- Carries the gas nozzle of a welding torch on the end of its neck, apart from the live parts in the middle.
- Datum: the neck's end; positive toward the arc.
- Neck: stainless tube, 20 mm outside and 18 mm inside, ending at 0. The joint must stand the arc's heat.
- Nozzle: M24 x 1.5 internal thread, its rim 27 mm across at 22 mm, thread running on to 37.5 mm. It is unscrewed by hand many times a week.
- Inside: an insulating spacer, 18.4 mm outside, from 0 to 36 mm, where it widens to 22 mm.
- Load: 50 N sideways at the nozzle's mouth, 102 mm out.
- Spatter; 1,500 a year.

The seat has a thin annulus to work in: 18.4 mm of spacer inside, M24 outside. Brass turned from bar suits it, since it threads cleanly, does not seize on a copper nozzle and brazes to stainless.

A 20.1 mm bore, 8 mm long, slips over the neck and is silver-brazed. The tube's end meets the step down to 18.5 mm, which sets the position without a fixture. Outside, a cone from 22 to 26 mm leaves only a 1 mm ledge for spatter at the back.

The nozzle's rim stops against a shoulder at 22 mm. A 3 mm relief there, 21.8 mm across, lets the thread run out, and the M24 thread goes on to 36 mm. Ahead of the neck's end, the relief is the thinnest place: 50 N × 80 mm on 490 mm³ is only 8 MPa. Nickel plating helps spatter fall off.

The model, in OpenSCAD:

```openscad
// Nozzle seat.

$fn = 96;

THREAD_RELIEF = 3;
NECK_JACKET_D = 20;
BRAZE_GAP = 0.1;
NOZZLE_THREAD = 24;
NOZZLE_START = 22;
SEAT_D = 26;
SEAT_START = -8;
SEAT_END = 36;
SEAT_RELIEF = 21.8;
SEAT_BORE = 18.5;

SEAT_START_D = 22;
THREAD_CHAMFER = 1;
SOCKET_D = NECK_JACKET_D + BRAZE_GAP;
SOCKET_CHAMFER = 0.3;

// The outline that is revolved about Z, as (radius, z).
module half_section() {
    polygon([
        // outside
        [SEAT_START_D / 2, SEAT_START],
        [SEAT_D / 2, 2],
        [SEAT_D / 2, NOZZLE_START],
        [SEAT_RELIEF / 2, NOZZLE_START],
        [SEAT_RELIEF / 2, NOZZLE_START + THREAD_RELIEF],
        [NOZZLE_THREAD / 2, NOZZLE_START + THREAD_RELIEF],
        [NOZZLE_THREAD / 2, SEAT_END - THREAD_CHAMFER],
        [NOZZLE_THREAD / 2 - THREAD_CHAMFER, SEAT_END],
        // inside
        [SEAT_BORE / 2, SEAT_END],
        [SEAT_BORE / 2, 0],
        [SOCKET_D / 2, 0],
        [SOCKET_D / 2, SEAT_START + SOCKET_CHAMFER],
        [SOCKET_D / 2 + SOCKET_CHAMFER, SEAT_START]
    ]);
}

rotate_extrude() half_section();
```
